A toy robot's left thigh is a hollow shell split on an upright fore-and-aft plane, and this half faces the pelvis. With the hip axis and that plane as datum, a hip stub about 17.5 mm across comes through it from the pelvis and goes on into the other half; the pelvis' flank is 28 mm away up to 4 mm above the axis and closes in to 3 mm at 25 mm above, while the thigh swings ±12°. From 14 mm below the axis the knee's inner cheek covers it, 25.3 mm from the plane; from 25 mm below, the knee encloses it, pressing on it 16 mm from the plane and sending screw columns 8.3 mm across through it at 7 mm behind and 31 mm below, and 10.5 mm ahead and 37 mm below; two motor leads leave downward, a sideways pull at the foot brings 10.9 N m, and 50,000 are made a year.

The sideways pull sets the main feature. A ring of wall round the stub's hole reaches in to 12 mm from the split, so the stub is gripped over a length and not only by the 1.8 mm skin. The hole follows the stub's taper with 0.1 mm a side.

The outside leans back above the hip to stay clear of the pelvis' flank. Below 25 mm under the axis it becomes a flat-sided tongue, 16 mm from the split, so the knee's ribs bear on a plane face. Two holes of 8.5 mm let the knee's columns through and locate the tongue on them.

It is moulded in ABS in one pull. Two small screws join the halves; their heads lie in wells on this side, hidden under the knee's cheek, so they are driven before the knee goes on. Half of a 5 mm hole in the bottom edge lets the leads be laid in with the thigh open.

The model, in build123d:

```python
"""Left thigh inner. The split lies in XY and the hip axis along Z, toward the pelvis; X is forward and Y up."""

import math
from bisect import bisect
from collections import namedtuple
from functools import cache
from itertools import accumulate
from build123d import *

WALL = 1.8
DRAFT, PIN_DRAFT, COLUMN_DRAFT, SKIN_DRAFT = 1, 0.6, 0.8, 1.5
FIT, PLAY = 0.1, 0.3  # a side for locating, and between moving faces
SPIGOT = 1
SEAT = 2.8
BOSS_WALL = 1.2
Screw = namedtuple("Screw", "d head height well boss pilot clear")
LARGE = Screw(2.6, 4.9, 2.16, 5.4, 5.4, 2.0, 2.8)  # pan-head tapping screws
SMALL = Screw(2.2, 4.2, 1.83, 4.7, 4.6, 1.7, 2.4)
LEG_X = 51
STUB_D = 18
STUB_END = 59.5
STUB_FLANGE_X = (8.1, 11.1)
STUB_FLAT = -0.5
STUB_SCREWS = [(0, 4)]
STUB_SEAT = 12
THIGH = [(-16.5, -46, 5), (19, -46, 5), (21, 25, 17), (-16.5, 25, 17)]
THIGH_ROWS = {"inner": [(0, 0, 0, 0, 0), (6, 0.1, 0.1, 0.1, 3.5), (18, 0.6, 0.6, 1.5, 15), (23.3, 2.5, 2.5, 10, 22), (25, 7, 7, 16, 29)],
              "outer": [(0, 0, 0, 0, 0), (5, 0.3, 0.3, 0.1, 1), (10, 1.2, 1.2, 0.4, 6), (13.3, 3, 3, 1.5, 18), (15.5, 8, 8, 6, 42)]}
THIGH_SCREWS = [(-7, -17), (11, -17)]
THIGH_TONGUE, THIGH_TONGUE_TOP = {"inner": 16, "outer": 10}, -25  # its flat-sided end inside the knee
KNEE_SCREWS = [(-7, -31), (10.5, -37)]
LEAD_HOLE = 5
THIGH_LEAD = 2


def corners(outline):
    """Each corner's point, radius, and the directions that enter and leave it; and the sense in which the outline runs."""
    points = [Vector(*c[:2]) for c in outline]
    ways = [(b - a).normalized() for a, b in zip(points, points[1:] + points[:1])]
    sense = math.copysign(1, sum(a.cross(b).Z for a, b in zip(points, points[1:] + points[:1])))
    return [(p, c[2] if len(c) > 2 else 0, ways[k - 1], ways[k]) for k, (p, c) in enumerate(zip(points, outline))], sense


def grown(outline, by):
    """The outline moved outward."""
    found, sense = corners(outline)
    out = []
    for point, radius, a, b in found:
        point += Vector(a.Y + b.Y, -a.X - b.X) * (sense * by / (1 + a.dot(b)))
        out.append((point.X, point.Y, radius and max(radius + by * sense * math.copysign(1, a.cross(b).Z), 0.7)))
    return out


def wire(outline):
    edges, runs = [], []
    for point, radius, a, b in corners(outline)[0]:
        lead = radius * math.tan(math.acos(a.dot(b)) / 2)
        runs.append((point - a * lead, point + b * lead, a))
    for (start, end, way), (after, _, _) in zip(runs, runs[1:] + runs[:1]):
        if (end - start).length > 1e-6:
            edges.append(Edge.make_tangent_arc(start, way, end))
        if (after - end).length > 1e-6:
            edges.append(Edge.make_line(end, after))
    return Wire(edges)


def rect(x0, x1, y0, y1, radius=0):
    return [(x0, y0, radius), (x1, y0, radius), (x1, y1, radius), (x0, y1, radius)]


def polar(radius, angle, about=(0, 0)):
    return about[0] + radius * math.cos(math.radians(angle)), about[1] + radius * math.sin(math.radians(angle))


def block(outline, z0, z1, draft=DRAFT, edge=0):
    """The outline at z0, extruded to z1. It narrows by the draft (a negative one widens it); edge rounds the far end."""
    if draft < 0:
        return block(grown(outline, abs(z1 - z0) * math.tan(math.radians(-draft))), z1, z0, -draft)
    face = Face(wire(outline[::int(corners(outline)[1])]))
    way = (0, 0, abs(z1 - z0))
    solid = Solid.extrude_taper(face, way, draft) if draft else Solid.extrude(face, way)
    if edge:
        solid = solid.fillet(edge, solid.faces().sort_by(Axis.Z)[-1].edges())
    return Pos(0, 0, z0) * (solid if z1 > z0 else solid.mirror(Plane.XY))


def turned(profile, axis=Axis.Z, arc=360):
    """A profile of (radius, height) revolved about the axis."""
    return Plane(axis.position, z_dir=axis.direction).location * Solid.revolve(Plane.XZ * Face(wire(profile)), arc, Axis.Z)


def post(at, d, z0, z1, draft=PIN_DRAFT, edge=0):
    """A round block, d across at z0."""
    far = d / 2 - abs(z1 - z0) * math.tan(math.radians(draft))
    return Pos(*at) * turned([(0, z0), (d / 2, z0), (far, z1, edge), (0, z1)])


def half_turned(profile, at=(0, 0), angle=90, sunk=0):
    """The upper half of a profile of (radius, length) revolved about a line in the parting; a core's reaches just under it."""
    whole = Solid.revolve(Face(wire([(c[1], c[0], *c[2:]) for c in profile])).rotate(Axis.X, -sunk), 180 + 2 * sunk, Axis.X)
    return Location((*at, 0), angle) * whole


def bore(d, start, end, at=(0, 0), angle=90):
    """The half of a bore that lies in the parting."""
    return half_turned(rect(0, d / 2, start, end), at, angle, 15)


def evenly(rows, count):
    """Rows at even steps, on curves that pass through the given ones and never overshoot them."""
    steps = [math.hypot(b[0] - a[0], math.dist(a[1:], b[1:]) / 2) for a, b in zip(rows, rows[1:])]
    rates = [[(v - u) / h for u, v in zip(a, b)] for a, b, h in zip(rows, rows[1:], steps)]
    slopes = [rates[0], *([2 * p * q / (p + q) if p * q > 0 else 0 for p, q in zip(a, b)] for a, b in zip(rates, rates[1:])), [0, *rates[-1][1:]]]
    out = []
    for i in range(count):
        s, k = i * sum(steps) / (count - 1), 0
        while k < len(steps) - 1 and s > steps[k]:
            s, k = s - steps[k], k + 1
        t, h = s / steps[k], steps[k]
        out.append([(1 + 2 * t) * (1 - t) ** 2 * a + t * (1 - t) ** 2 * h * p + t * t * (3 - 2 * t) * b + t * t * (t - 1) * h * q
                    for a, b, p, q in zip(rows[k], rows[k + 1], slopes[k], slopes[k + 1])])
    return out


def faired(rows, count, degree=70):
    """Rows on one smooth curve that follows the given ones, closer together at its ends."""
    poles = evenly(rows, degree + 1)
    spots = [(1 - math.cos(math.pi * k / (count - 1)) + k / (count - 1)) / 3 for k in range(count)]
    return [[sum(math.comb(degree, i) * t ** i * (1 - t) ** (degree - i) * v for i, v in enumerate(column)) for column in zip(*poles)] for t in spots]


def pillow(outline, rows, wall=0, spots=44, levels=13):
    """A sculpted half, lofted from its outline in the parting through rows (height, insets left, right, bottom, top), with draft added.
    With a wall: the room inside it."""
    size, height = wire(outline).bounding_box(), rows[-1][0]
    table = [(z, *(i + z * math.tan(math.radians(SKIN_DRAFT)) for i in insets)) for z, *insets in evenly(rows, 200)]
    if wall:
        inner = lambda z, k: max(row[k] + math.sqrt(max(wall ** 2 - (row[0] - z) ** 2, 0)) for row in table if abs(row[0] - z) <= wall + 1e-6)
        heights = [row[0] * (height - wall + 0.5) / height - 0.5 for row in (*table[:190:10], table[-1])]
        table = [(z, *(inner(z, k) for k in range(1, 5))) for z in heights]
    rim = wire(grown(outline[::int(corners(outline)[1])], -wall))
    fine, own = rim.positions([k / 360 for k in range(360)]), rim.bounding_box()
    ways = [b - a for a, b in zip(fine, fine[1:] + fine[:1])]
    run = [0, *accumulate(1 + 0.7 * ways[k - 1].get_angle(ways[k]) for k in range(360))]
    picks = sorted({bisect(run, run[-1] * k / spots) - 1 for k in range(spots)})
    shares = [((fine[k].X - own.min.X) / own.size.X, (fine[k].Y - own.min.Y) / own.size.Y) for k in picks]
    sections = [[(size.min.X + left + a * (size.size.X - left - right), size.min.Y + low + b * (size.size.Y - low - high), z) for a, b in shares]
                for z, left, right, low, high in faired(table, levels)]
    marks, wires = [*picks, 360], []
    cuts = [len(picks) * k // 4 for k in range(5)]
    for points in sections:
        whole = Edge.make_spline(points, periodic=True, parameters=marks).geom_adaptor()
        wires.append(Wire([Edge.make_spline([*points, points[0]][a:b + 1], [Vector(whole.DN(marks[k], 1)) for k in (a, b)], parameters=marks[a:b + 1], scale=False)
                           for a, b in zip(cuts, cuts[1:])]))
    return Solid.make_loft(wires)


def reaches(places):
    return [(place[:2], place[2] if len(place) > 2 else 0) for place in places]


def widening(length, draft=PIN_DRAFT):
    """What a draughted pin or hole gains in diameter."""
    return 2 * length * math.tan(math.radians(draft))


def wells(places, screw):
    """Cuts into the outside of the half that takes the screw heads."""
    return [post(at, screw.well, SEAT - reach, 70, -PIN_DRAFT) for at, reach in reaches(places)]


def columns(places, screw):
    """The walls round those wells."""
    return [post(at, screw.well + 2 * BOSS_WALL, -1 - reach, 70, -COLUMN_DRAFT) for at, reach in reaches(places)]


def sockets(places, screw, gap=0):
    """In each column's end a recess with a lead-in for the other half's spigot, and the clearance hole."""
    r = screw.boss / 2 + FIT
    profile = [(0, -0.4), (r + 0.4, -0.4), (r, 0.4), (r, SPIGOT + gap), (screw.clear / 2, SPIGOT + gap), (screw.clear / 2, SEAT + 0.5), (0, SEAT + 0.5)]
    return [Pos(*at, -reach) * turned(profile) for at, reach in reaches(places)]


def spigots(places, screw):
    """The ends of the bosses that stand over the parting."""
    r = screw.boss / 2
    return [Pos(*at) * turned([(0, 0.5), (r, 0.5), (r, 0.3 - SPIGOT), (r - 0.3, -SPIGOT), (0, -SPIGOT)]) for at, reach in reaches(places) if not reach]


def bosses(places, screw, start=-2):
    return [post(at, screw.boss + 0.1 * (not reach), reach - SPIGOT if reach else start, 70, -PIN_DRAFT) for at, reach in reaches(places)]


def cored_pilots(places, screw, hollow, start=-SPIGOT):
    """Pilots that core their bosses right down to the wall round that hollow."""
    ceiling = lambda at: max(point.Z for point, _ in hollow.find_intersection_points(Axis((*at, 0), (0, 0, 1))))
    return [post(at, screw.pilot + 0.08, start + reach - 0.5, min(ceiling(polar(screw.pilot / 2, turn, at)) for turn in range(0, 360, 90)))
            for at, reach in reaches(places)]


def keyholes(places, screw, head_side, depth):
    """Holes in a wall at that depth, by which the columns or bosses of an enclosing shell locate this one."""
    def girth(reach):
        if head_side or reach > depth:
            return screw.well + 2 * BOSS_WALL + widening(reach + 1 + (depth if head_side else WALL - depth), COLUMN_DRAFT)
        return screw.boss + (widening(depth - reach + SPIGOT) if reach else 0.1 + widening(depth + 2))
    return [post(at, girth(reach) + 2 * FIT, depth / 2, depth + 2, 0) for at, reach in reaches(places)]


def moulding(outside, inside, *side_cores):
    """The piece: what its cavity leaves, less what its core and side cores take."""
    with BuildPart() as piece:
        add(outside)
        for hollow in (inside, *side_cores):
            if hollow:
                add(hollow, mode=Mode.SUBTRACT)
    return piece.part


def stub_girth(x):
    """The hip stub's diameter at that distance from the robot's middle."""
    return STUB_D - widening(x - STUB_FLANGE_X[1])


@cache
def thigh_forms(half):
    """The hip stub sits in a seat of each half, so that they take a sideways pull at the foot as a pair."""
    inner, rows, flat, end = half == "inner", THIGH_ROWS[half], THIGH_TONGUE[half], STUB_END - LEG_X
    tongue = lambda wall: block(rect(-30, 30, -60, THIGH_TONGUE_TOP + wall), flat - wall, 40, -DRAFT)
    d_seat = lambda by, z0, z1, draft: post((0, 0), stub_girth(LEG_X + z0) + 2 * by, z0, z1, draft) & block(rect(-14, 14, STUB_FLAT - by, 14), z0, z1, draft)
    with BuildPart() as outside:
        add(pillow(THIGH, rows, 0, 32))
        add(tongue(0), mode=Mode.SUBTRACT)
        if inner:
            add([*wells(THIGH_SCREWS, SMALL), post((0, 0), stub_girth(LEG_X - STUB_SEAT + 1) + 2 * FIT, STUB_SEAT - 1, 30, -PIN_DRAFT)], mode=Mode.SUBTRACT)
        else:
            add(spigots(THIGH_SCREWS, SMALL))
            add([post(at, LARGE.well, end + WALL, 30, -PIN_DRAFT) for at in STUB_SCREWS], mode=Mode.SUBTRACT)
    with BuildPart() as inside:
        add(pillow(THIGH, rows, WALL, 32))
        holes = sockets(THIGH_SCREWS, SMALL) if inner else cored_pilots(THIGH_SCREWS, SMALL, inside.part)
        if inner:
            add([tongue(WALL), *columns(THIGH_SCREWS, SMALL), post((0, 0), STUB_D + 2.8, STUB_SEAT, 30, -DRAFT)], mode=Mode.SUBTRACT)
        else:
            add([tongue(WALL), *bosses(THIGH_SCREWS, SMALL), d_seat(1.6, PLAY, 20, -PIN_DRAFT) - d_seat(0.02, 0, 21, PIN_DRAFT),
                 *[post(at, LARGE.well + 4.4, end, 20, -PIN_DRAFT) for at in STUB_SCREWS]], mode=Mode.SUBTRACT)
            holes += [post(at, LARGE.clear, end - 1, end + WALL + 0.5, 0) for at in STUB_SCREWS]
        add([*holes, *keyholes(KNEE_SCREWS, LARGE, inner, flat), bore(LEAD_HOLE, -50, -42, (THIGH_LEAD, 0))])
    return outside.part, inside.part


@cache
def make_left_thigh_inner():
    return moulding(*thigh_forms("inner"))


result = make_left_thigh_inner()
```
